Nine balls in a bearing must stay evenly spaced, or the rings can come apart. The balls are already between the rings when their cage goes on, so it comes as two halves that meet at the plane of the balls. Please design the half.

The balls are 11.112 mm in diameter, spaced 40 degrees apart on a 53.5 mm pitch circle. The inner ring's land is 46.8 mm in diameter and the outer ring's is 60.6 mm. The cage must touch neither. A seal closes the space 7.2 mm to each side of the ball plane.

The cage turns at about 400 rpm, in grease, at -10 to 80 °C and somewhat above. It carries only the push of the balls. The halves must stay joined for the bearing's life. With two to a bearing, we need 40,000 a year.

The load is light and the room narrow, so thin sheet is enough: DC01, 0.7 mm thick, which forms deep pockets without cracking. At 40,000 a year press tools are justified.

The half is a ring 5.6 mm wide, from 47.9 to 59.1 mm in diameter. That leaves 0.55 mm to the inner land and 0.75 mm to the outer. Nine domed pockets of 5.7 mm radius give each ball 0.14 mm of clearance all round for grease. The domes rise 6.4 mm, 0.8 mm short of the seal.

Between the pockets the sheet lies flat on the ball plane, where the two halves meet. Each flat has a 1.6 mm hole for a 1.5 mm soft steel rivet. The holes are pierced after forming, so that drawing the pockets can't pull them out of place.

CAD program (FreeCAD, mm):

```python
"""Cage half."""

import FreeCAD as App
import Part
from FreeCAD import Vector

SPHERE_D = 72  # width of the forms that shape the half, well beyond its rim
BALLS = 9
BALL_D = 11.112  # 7/16 inch
PITCH_D = 53.5
CAGE_T, CAGE_BAND, CAGE_BEND = 0.7, 5.6, 2
POCKET_R = 5.7
RIVET_HOLE = 1.6


def polar(shape, start_angle=0):
    """Copies of a shape around the Z axis, one for each ball."""
    return [shape.rotated(Vector(0, 0, 0), Vector(0, 0, 1), start_angle + i * 360 / BALLS) for i in range(BALLS)]


def cage_form(lift, radius):
    """One face of a cage half and all under it: flat at the height lift, with a dome over each ball."""
    form = Part.makeCylinder(SPHERE_D / 2, 2 * radius, Vector(0, 0, lift - 2 * radius))
    form = form.fuse(polar(Part.makeSphere(radius, Vector(PITCH_D / 2, 0, 0))))
    # the circles where the domes meet the flat, without the outer rim
    edges = [e for e in form.Edges if abs(e.CenterOfMass.z - lift) < 0.01 and e.BoundBox.XLength < SPHERE_D / 2]
    return form.makeFillet(CAGE_BEND + CAGE_T - lift, edges)


half = Part.makeCylinder((PITCH_D + CAGE_BAND) / 2, BALL_D)
half = half.cut(Part.makeCylinder((PITCH_D - CAGE_BAND) / 2, BALL_D))
rivet_hole = Part.makeCylinder(RIVET_HOLE / 2, BALL_D, Vector(PITCH_D / 2, 0, 0))
half = half.cut(polar(rivet_hole, start_angle=180 / BALLS))
half = half.common(cage_form(CAGE_T, POCKET_R + CAGE_T))
half = half.cut(cage_form(0, POCKET_R))

result = half
Part.show(result)
```
